An encoder board sits between two magnetic rings, one in front and one behind. Each should be 0.5 mm from its sensor chip, and readings are good only from 0.3 to 0.7 mm. This small part sets the board's height above an aluminium deck.

The nominal distance from deck to board is 1.5 mm, but the builder must be able to correct it to share the gap between both rings. An M2.5 screw, with a 4.5 mm head, comes through the board at each of three points and threads into the deck. The board's holes are 2.7 mm. Three per joint makes 2,400 a year.

Height is the whole job. A plain turned sleeve can be faced to length, so a stack that comes out 0.1 mm off is put right at the spacer and not at the rings.

Brass C360 cuts cleanly and is non-magnetic, which matters this close to the sensors. A plastic spacer could creep under the screw and shift the gap.

The outside is 5 mm, slightly more than the 4.5 mm screw head. The head's force then goes straight down through the board into metal, without bending the board. The 2.7 mm bore matches the board's hole and passes the M2.5 screw freely, leaving 1.15 mm of wall. The sleeve is supplied 1.7 mm long, 0.2 mm over the nominal height.

Supplied at 1.5 mm, the sleeve would have nothing to spare: facing can lower the board but never raise it, so a stack that needs 1.6 mm would be left 0.1 mm short. From 1.7 mm, the builder faces all three alike to the height that the stack needs. A nominal stack needs the full 0.2 mm taken off: unfaced sleeves would leave one ring at 0.3 mm and the other at 0.7 mm, right at the limits.

CAD program (build123d, mm):

```python
"""Board spacer."""

import math
from build123d import *

DECK_Y = 83.5
BOARD_Y = 85
POST_D = 5
POST_BORE_D = 2.7
FACING = 0.2  # stock on the length, which the builder faces off to suit the stack


def chamfered(corners):
    """The (diameter, z) points of a half section whose corners are (diameter, station) or (diameter, station, chamfer)."""
    front, points = min(c[1] for c in corners), []
    for before, (d, y, *cut), after in zip(corners[-1:] + corners[:-1], corners, corners[1:] + corners[:1]):
        for toward in (before, after) if cut else (None,):
            part = cut[0] / math.hypot((toward[0] - d) / 2, toward[1] - y) if cut else 0
            step = ((toward[0] - d) * part, (toward[1] - y) * part) if cut else (0, 0)
            points.append((round(d + step[0], 4), round(y + step[1] - front, 4)))
    return points


def section(corners):
    with BuildSketch(Plane.XZ) as half:
        with BuildLine():
            Polyline([(d / 2, z) for d, z in chamfered(corners)], close=True)
        make_face()
    return half.sketch


def sleeve(bore, outside, length, edge=0):
    cut = (edge,) if edge else ()
    return [(bore, 0, *cut), (outside, 0, *cut), (outside, length, *cut), (bore, length, *cut)]


POST = sleeve(POST_BORE_D, POST_D, BOARD_Y - DECK_Y + FACING)

with BuildPart() as post:
    revolve(section(POST), Axis.Z)

result = post.part
```
